This cap joins a 12 mm tubular axle to its end bearing, and 200 are made a year. The tube is bonded 13 mm into it and secured by an M3 cross bolt with a nut. A 6 mm shoulder screw, with a 12 mm shoulder and an M5 thread 9.5 mm long, passes through the bearing (bore 6, width 6 mm) and screws into the cap. During assembly the cap's end slides sideways through a slot 10.8 mm wide in a 3 mm lip, on whose far side the bearing sits. The screws' heads must locate the axle endwise, so the cap must not clamp the inner ring. It carries half of a 33 N thrust sideways, or all of it endwise.

Nearly everything here is round and on one axis, so it is turned from 6061 bar, from both sides. The body is 16 mm across, which leaves nearly 2 mm of wall round the 12.1 mm socket, and about 1.4 mm at the flats.

A 10 mm nose, 3.5 mm long, passes the 10.8 mm slot with 0.4 mm each side and is chamfered to find its way in. Into its face runs a 6 mm pilot bore, 5.5 mm deep. The shoulder fills 5.5 mm of pilot and 6 mm of bearing, and the 0.5 mm left over is the gap between nose and inner ring. The screw therefore tightens on the cap and not on the bearing, and the pilot takes the side load off the M5 thread.

Two flats, 15 mm apart, seat the head and nut of the cross bolt, and serve a spanner when the shoulder screw is tightened. The cross bolt is in by then, so the spanner must be a thin one, at most 4 mm, that fits between the nut and the flats' end toward the nose. Overall length is 29 mm.

CAD program (CadQuery, mm):

```python
"""Spindle end."""

import cadquery as cq

CLEAR = {2: 2.4, 3: 3.4, 4: 4.5, 5: 5.5, 6: 6.6, 8: 8.4}
LEAD_IN = 0.5  # chamfer of the bores' mouths and the nose
TUBE_D = 12
SOCKET_D = TUBE_D + 0.1  # bond line
PITCH_BEARING = dict(bore=6, outside=19, width=6, ring=10.3)  # ISO 15 self-aligning bearing 126: it allows 2.5 degrees, and the axle and the frame that holds its bearings flex by 0.7
END_D, END_L, END_AF, END_FLAT_L, END_SOCKET, END_BOLT = 16, 29, 15, 14, 13, 6.5
END_NOSE_D, END_NOSE_L, END_PLAY = 10, 3.5, 0.5  # the noses stand clear of the inner rings, and the screws' heads locate the spindle
SHOULDER_L = 12
SHOULDER_THREAD = 5
END_PILOT = SHOULDER_L - PITCH_BEARING["width"] - END_PLAY
SIDES = (1, -1)


def section(points):
    """Half the section of a turned piece, from (diameter, z) points."""
    return cq.Workplane("XZ").polyline([(d / 2, z) for d, z in points]).close()


face, pilot, floor = END_L - END_NOSE_L, PITCH_BEARING["bore"], END_L - END_PILOT
end = section([
    (SOCKET_D + 2 * LEAD_IN, 0), (END_D, 0), (END_D, face - 1), (END_D - 2, face), (END_NOSE_D, face),
    (END_NOSE_D, END_L - LEAD_IN), (END_NOSE_D - 2 * LEAD_IN, END_L),
    (pilot + 2 * LEAD_IN, END_L), (pilot, END_L - LEAD_IN), (pilot, floor),
    (SHOULDER_THREAD, floor), (SHOULDER_THREAD, END_SOCKET),  # M5 through
    (SOCKET_D, END_SOCKET), (SOCKET_D, LEAD_IN),
]).revolve(360, (0, 0, 0), (0, 1, 0))

for s in SIDES:
    end = end.cut(
        cq.Workplane("XY")
        .box(END_D, END_D, END_FLAT_L, centered=(True, True, False))
        .translate((s * (END_AF + END_D) / 2, 0, 0))
    )

end = end.cut(
    cq.Workplane("YZ", origin=(0, 0, END_SOCKET - END_BOLT))
    .circle(CLEAR[3] / 2)
    .extrude(END_D / 2, both=True)
)

result = end
```
